- Upper bearing of a servo's output shaft, next to the horn. The rod pulls above both of the shaft's bearings, so this one bears more than the whole pull.
- Shaft: acetal journal, 6.02 mm, which can grow by 0.04 mm with heat and with the horn screw in.
- Housing: a seat, 2.3 mm deep and open downward, in brittle plastic. Six crush ribs inside it measure 9.14 mm across; the wall between them measures 9.32 mm. A 45° lead-in widens the seat's mouth to 9.8 mm.
- A shoulder on the shaft, 7.3 mm across, turns 0.1 mm below the seat's mouth.
- Side load: 61 N at stall, a third of that in steady work, at up to 45 rpm and back and forth.
- -10 to 60 °C, no oiling in service.
- 200,000 a year.

The shaft turns slowly under a real side load and nobody will oil it. Oil-filled sintered bronze suits that, and it leaves the sizing press at its final size.

The bore is 6.1 mm. That gives 0.08 mm of play on the cold journal and still 0.04 mm when the acetal has swollen. The straight part of the bore is 1.9 mm long, so the pressure is 61 / (6.02 × 1.9) = 5.3 MPa.

Outside it measures 9.2 mm. The ribs give way by 0.03 mm each and hold it, while the seat's wall stays clear. Its height of 2.3 mm fills the seat, and the shaft's shoulder keeps it from dropping out.

The edges at both ends have 0.2 mm chamfers. Each ends in a flat land of 0.15 mm, because a punch with a feather edge would chip. The outer chamfer is 8.9 mm across at its widest, so it passes between the ribs without touching them; the lead-in at the seat's mouth centres the bushing and eases the ribs over the square edge behind the chamfer. Both ends are alike, so it can't go in the wrong way round.

The model, in CadQuery:

```python
"""Upper bushing."""

import cadquery as cq

JOURNAL_D = 6.1
BUSH_D, BUSH_H = 9.2, 2.3  # crush ribs hold it and spare the brittle seat; the shaft's shoulder shuts it in
BUSH_CHAMFER, BUSH_LAND = 0.2, 0.15
outside = BUSH_D
bore = JOURNAL_D
height = BUSH_H

face = (
    cq.Workplane("XY")
    .circle(outside / 2 - BUSH_LAND)
    .circle(bore / 2 + BUSH_LAND)
    .extrude(height)
    .faces("<Z or >Z")
    .edges()
    .chamfer(BUSH_CHAMFER)
)
bush = (
    cq.Workplane("XY", origin=(0, 0, BUSH_CHAMFER))
    .circle(outside / 2)
    .circle(bore / 2)
    .extrude(height - 2 * BUSH_CHAMFER)
    .union(face)
)

result = bush
```
